- A tie point for a thin cord on each corner of a floating drone's deck, used for tethered trials and for recovery.
- Sits on the flat deck along the corner's diagonal. Datum: a point 207 mm from the deck's centre, where the corner itself is at 226 mm.
- The deck is 6 mm thick, with 3.4 mm holes at the datum and 8 mm inward of it.
- One cord may carry the whole craft, about 30 N, in any direction.
- Sun and fresh water; tied with cold fingers.
- 8 a year.

A cord needs a groove that it can't slip out of. I make a block 24 x 14 x 11 mm with a waist 8 mm wide, so the groove is 3 mm deep on each side under a 2 mm top flange.

The waist's flanks lie at 45 degrees. That lets the block be printed in ASA standing on its foot, without supports in the groove.

An upward pull then works across the layers, the weak way. The waist has about 184 mm² after the screw holes, so 30 N spread evenly is under 0.2 MPa. But the cord rises past the flange's edge, 7 mm off the middle, and so bends the waist too: 210 N mm on a section modulus of 256 mm³ adds 0.8 MPa. The peak is about 1 MPa, still far below the 10 MPa or more that a sound ASA print holds between its layers.

Two 2.3 mm pilots, 9 mm deep, take thread-forming screws from below. They stop 2 mm under the top, which stays closed and smooth. The outer end reaches 219 mm and stays on the deck.

CAD program (build123d, mm):

```python
"""Cleat."""

from build123d import *

UP = (Align.CENTER, Align.CENTER, Align.MIN)
CUT = Mode.SUBTRACT
ST29_PILOT = 2.3
PILOT_DEPTH = 9
CLEAT_L = 24
CLEAT_W = 14
CLEAT_H = 11
CLEAT_WAIST = 8
CLEAT_FLANGE = 2
CLEAT_SCREWS = (-8, 0)


def both_sides(half):
    """An outline from its half at x > 0."""
    return [*half, *[(-x, y) for x, y in reversed(half)]]


groove = (CLEAT_W - CLEAT_WAIST) / 2
half = [(CLEAT_W / 2, 0), (CLEAT_W / 2, CLEAT_FLANGE), (CLEAT_WAIST / 2, CLEAT_FLANGE + groove),
        (CLEAT_WAIST / 2, CLEAT_H - CLEAT_FLANGE - groove), (CLEAT_W / 2, CLEAT_H - CLEAT_FLANGE), (CLEAT_W / 2, CLEAT_H)]
with BuildPart() as cleat:
    with BuildSketch(Plane.YZ):
        Polygon(*both_sides(half), align=None)
    extrude(amount=CLEAT_L / 2, both=True)
    with Locations(*[(u, 0) for u in CLEAT_SCREWS]):
        Cylinder(ST29_PILOT / 2, PILOT_DEPTH, align=UP, mode=CUT)

result = cleat.part
```
